The hood of a sweeper bucket swings on two hinges, 1,644 mm apart, and your part is the bearing in each.

It turns on a fixed steel pin of 29.5 mm diameter, between two lugs that are 88 mm apart. Shim packs, 3 mm thick and 30 mm in bore, go in at each end and should be left with about 1 mm of play. Two ears of 10 mm plate, 36 mm apart and central, are welded round the outside and carry the hood.

The hood swings through 35 degrees at each emptying, and rides up and down a little all day in dust and water. The load is at most 12 kN across the pin. The crew has a grease gun with the usual M6 nipples. Yearly need: 300.

The motion is slow and short, so greased steel on steel will do, provided that the pressure is low and grease gets in. With 80 mm of length the pressure is 12,000 / (80 × 29.5) = 5 MPa. That length also leaves 4 mm to each lug: 3 mm of shims and 1 mm of play.

I turn it from thick S355 tube, which welds well to the ears. The bore is 30 mm. Half a millimetre on the pin allows for weld pull and for two hinges that are never quite in line. The outside is 45 mm, so the wall is 7.5 mm, enough for an M6 thread at mid-length, between the ears. The thread is tapped after welding.

The ends stand 12 mm outside the ears, which gives the torch room. All edges have 1 mm chamfers, so the pin enters easily.

The model, in CadQuery:

```python
"""Pivot sleeve."""

import cadquery as cq

BORE = 30
SLEEVE_D = 45
SLEEVE_L = 80


def make_tube(d, wall, length):
    return cq.Workplane("XY").circle(d / 2).circle(d / 2 - wall).extrude(length)


sleeve = (
    make_tube(SLEEVE_D, (SLEEVE_D - BORE) / 2, SLEEVE_L)
    .faces("|Z")
    .edges()
    .chamfer(1)
)

grease_hole = (
    cq.Workplane("YZ", origin=(SLEEVE_D / 4, 0, SLEEVE_L / 2))
    .circle(6 / 2)  # M6, for the grease nipple
    .extrude(SLEEVE_D / 2)
)

result = sleeve.cut(grease_hole)
```
